Six of these stand between the magnet body and the fixed plate of a holding brake, and set how far the armature can move.

- Between body and plate lie a friction disc of 6.0 and an armature of 7.6. The armature must have 0.2 of travel.
- An M5 screw passes through each one and clamps it with about 5 kN. The screws are on a 132.5 circle.
- The body's rim, on which they stand, runs from radius 61.5 to 71.
- The armature slides along them in notches 9.6 wide and leans on them with up to 31 N m in all.
- The disc is 122.4 in diameter and must not touch them when centred.
- 24,000 a year.

The length is the one size that matters: 6.0 + 7.6 + 0.2 = 13.8. A piece is drilled and parted from bright bar, and its parted end is then ground, since any error goes straight into a 0.2 gap.

An outside of 9 stands wholly on the body's 9.5 wide rim. It leaves 0.3 on each side in the armature's notch, and 0.55 to the centred disc.

The bore is 5.3, close round the M5 screw. The remaining ring has 42 mm² of section, so 5 kN of clamping presses it with about 120 MPa.

The armature's torque comes to 31 / 0.06625 / 6 = 78 N a spacer if all six share it. Free-cutting steel is strong enough for both and machines quickly.

The part in CadQuery (millimetres):

```python
"""Brake spacer."""

import cadquery as cq

FLANGE_T = 18
FRAME_L = 157
FRAME_END_AT = FLANGE_T + FRAME_L
HOUSING_L = 47
HOUSING_WALL = 6
BRAKE_L = 22
BRAKE_GAP = 0.2
BRAKE_AT = FRAME_END_AT + HOUSING_L - HOUSING_WALL - BRAKE_L
SPACER_D = 9
SPACER_BORE = 5.3
ARMATURE_T = 7.6
DISC_T = 6
ARMATURE_AT = BRAKE_AT - BRAKE_GAP - ARMATURE_T
DISC_AT = ARMATURE_AT - DISC_T
bore = SPACER_BORE
d = SPACER_D
length = BRAKE_AT - DISC_AT

result = cq.Workplane("XY").circle(d / 2).circle(bore / 2).extrude(length)
```
